- What it does: lets people with stiff fingers open a flush drawer from anywhere along its front.
- It is fixed to a drawer front 420 wide, 194 high and 16 thick. The front can give up 5 mm of its depth to it.
- On one of the two drawers it sits level with the front's upper edge, with another front only 3 mm above. Nothing may rise past that edge, and fingers come from below.
- Room: up to 40 mm in front of the drawer.
- Finger room between the front and the grip: 18 mm or more.
- Load: a 200 N tug by one hand, about 80 mm wide, when the drawer is already at its end stop.
- It is seen and touched daily, beside stained hardwood.
- 600 a year, without moulds or dies.

A strip as long as the front, 420 mm, can be hooked at any point. I rout it from acacia as one L section with the grain along its length, then cut it to length; that needs only standard cutters.

The stem is 9 thick. It enters the front by 5 and stands 30 proud. The lip at its end is 15 wide and 10 thick, so it hangs 6 mm below the stem, with 20 mm of finger room behind it. The upper side is one flat face, so nothing rises past the drawer's edge.

The tug acts across the grain and is worst in the stem. Over 80 mm, with the pull 7.5 mm off the stem's middle, bending gives 200 × 7.5 / 1,080 = 1.4 MPa and tension adds 0.3 MPa. Dense hardwood takes several. The lip's three outer corners are rounded to 1.5 mm for the fingers.

The part in OpenSCAD (millimetres):

```openscad
/* Drawer pull, drawn on end: z runs along it from the middle of its length,
   +x is up on the drawer with the upper side on x = 0, and the face of the
   drawer front lies on y = 0. */

$fn = 96;

WIDTH = 900;
PANEL = 16;
EASE = 1.5;  // radius of the outer edges; the others are broken by sanding
INNER_X = WIDTH / 2 - PANEL;
CUBBY_W = INNER_X - PANEL / 2;
GAP = 3;
FRONT_W = CUBBY_W - 2 * GAP;
PULL_OUT = 30;
PULL_STEM = 9;
PULL_LIP_W = 15;
PULL_LIP_T = 10;
PULL_LET_IN = 5;
length = FRONT_W;

module section() {
    // lip
    offset(r = EASE) offset(delta = -EASE)
        translate([-PULL_LIP_W, -PULL_OUT])
            square([PULL_LIP_W, PULL_LIP_T]);

    // stem, from the middle of the lip into the drawer front
    translate([-PULL_STEM, PULL_LIP_T / 2 - PULL_OUT])
        square([PULL_STEM, PULL_OUT - PULL_LIP_T / 2 + PULL_LET_IN]);
}

module strip() {
    linear_extrude(height = length, center = true)
        section();
}

strip();
```
